In a spin rinse dryer for wafers, 5 to 8 l/min of deionized water leaves the bowl through a drain box, where a resistivity probe must stay under water during the rinse, and the pool round it must empty by itself afterwards. Design the dam that holds this pool. The 316L box is 60.3 mm wide inside with 1.6 mm walls, and its flat floor falls 10 degrees toward the outlet at the rear; measured along and square to the floor from the foot of the dam's upstream face, the 11 mm thick probe lies across the box 19 mm upstream with its axis 12 mm up, the outlet wall is 25.65 mm downstream and the bowl's mouth 52 mm up, nitrogen at up to 100 °C follows the water, and 300 dams a year are needed.

The water has to cover the probe, yet the pool must empty afterwards. A plate 24 mm high does the first: on the sloping floor the level at the probe is 24 - 19 x tan 10° = 20.7 mm, and the probe's top is at 17.5 mm.

A half-round notch, 5 mm wide and 2.5 mm high, does the second. It sits in the middle of the lower edge, where the slope brings the last water. With the pool full it passes about 0.24 l/min (0.6 x 9.8 mm² x 0.69 m/s), far less than the rinse supplies, so the pool still fills.

The plate is laser-cut from 1.9 mm 316L sheet, which resists deionized water and welds well to the box's 1.6 mm walls. At 60.2 mm wide it drops in with 0.05 mm a side, a gap that the weld closes. It is electropolished together with the welded bowl.

CAD program (build123d, mm):

```python
"""Weir. Keeps the probe under water while rinsing; the notch empties the pool afterwards."""

from build123d import *

SLIP_FIT = 0.1
BOWL_T = 1.9
SUMP = 63.5
SUMP_WALL = 1.6
SUMP_IN = SUMP - 2 * SUMP_WALL
WEIR_H = 24
WEIR_NOTCH = 5
CUT = Mode.SUBTRACT


def post(d, z0, z1, at=((0, 0),), mode=Mode.ADD):
    with Locations(*[(x, y, (z0 + z1) / 2) for x, y in at]):
        Cylinder(d / 2, abs(z1 - z0), mode=mode)


def bore(d, z0, z1, at=((0, 0),)):
    post(d, z0, z1, at, CUT)


def block(size, z0, z1, at=((0, 0),), r=0, mode=Mode.ADD):
    with BuildSketch(Plane.XY.offset(z0), mode=Mode.PRIVATE) as outline:
        with Locations(*at):
            RectangleRounded(*size, r) if r else Rectangle(*size)
    extrude(outline.sketch, z1 - z0, mode=mode)


with BuildPart() as weir:
    block((SUMP_IN - SLIP_FIT, WEIR_H), 0, BOWL_T, [(0, WEIR_H / 2)])
    bore(WEIR_NOTCH, 0, BOWL_T)

result = weir.part
```
